- Fixed pointer of a liquid-filled compass: it marks the forward sight line over the turning card.
- Heights are from the bowl's top face, radii from the card's axis.
- Seat: a ledge 2.6 mm down, between Ø36.6 and Ø38.6. The glass's underside is 2.0 mm down.
- On the sight line a keyway 1.5 mm wide runs outward from the ledge to radius 20.6. The groove of the glass's O-ring crosses it from radius 19.9 outward and must stay free.
- The card's face lies 3.3 mm below the ledge. The scale to be read runs from radius 10.8 to 13, with a tick every 5°. A luminous north mark reaches out to radius 8.6 and must stay visible.
- The card tilts up to 7°.
- It sits in kerosene from −40 to 70 °C. 3,000 a year.

A loose pointer would have to be aimed by hand in every bowl. I make pointer, centring ring and key one flat piece, so the bowl aims it. The ring is 38.5 mm outside and 36.6 mm inside and lies on the ledge. The key is 1.4 mm wide in the 1.5 mm keyway and ends at radius 19.7, 0.2 mm short of the O-ring's groove. Its 0.05 mm of play a side is 0.15° at that radius, and cement then fixes it.

The sheet is 0.4 mm brass, which leaves 0.2 mm under the glass. The pointer is also 0.4 mm wide. It crosses the whole scale and stops at radius 9, just short of the north mark's path. When the card tilts 7° its edge still passes more than 1 mm below.

Brass isn't magnetic and kerosene doesn't attack it. The outline is laser cut, and the piece is blackened so that it stands out against the pale card.

CAD program (CadQuery, mm):

```python
"""Lubber pin. A pointer in one piece with the ring that centres it and the key that aims it.

z = 0 is its underside, which lies on the ledge 2.6 mm below the bowl's top face; +y is forward on the sight line.
"""

import cadquery as cq

BOWL_BORE = 36.6
LUBBER_W, LUBBER_TIP = 0.4, 9
LEDGE_D = 38.6
KEY_W = 1.5
KEY_L = 0.4
KEY_PLAY = 0.1

ring = (
    cq.Workplane("XY")
    .circle((LEDGE_D - KEY_PLAY) / 2)
    .circle(BOWL_BORE / 2)
    .extrude(LUBBER_W)
)
key = (
    cq.Workplane("XY")
    .center(0, LEDGE_D / 2)
    .rect(KEY_W - KEY_PLAY, 2 * KEY_L)
    .extrude(LUBBER_W)
)
pointer = (
    cq.Workplane("XY", origin=(0, LUBBER_TIP, 0))
    .box(LUBBER_W, LEDGE_D / 2 - LUBBER_TIP, LUBBER_W, centered=(True, False, False))
)

result = ring.union(key).union(pointer)
```
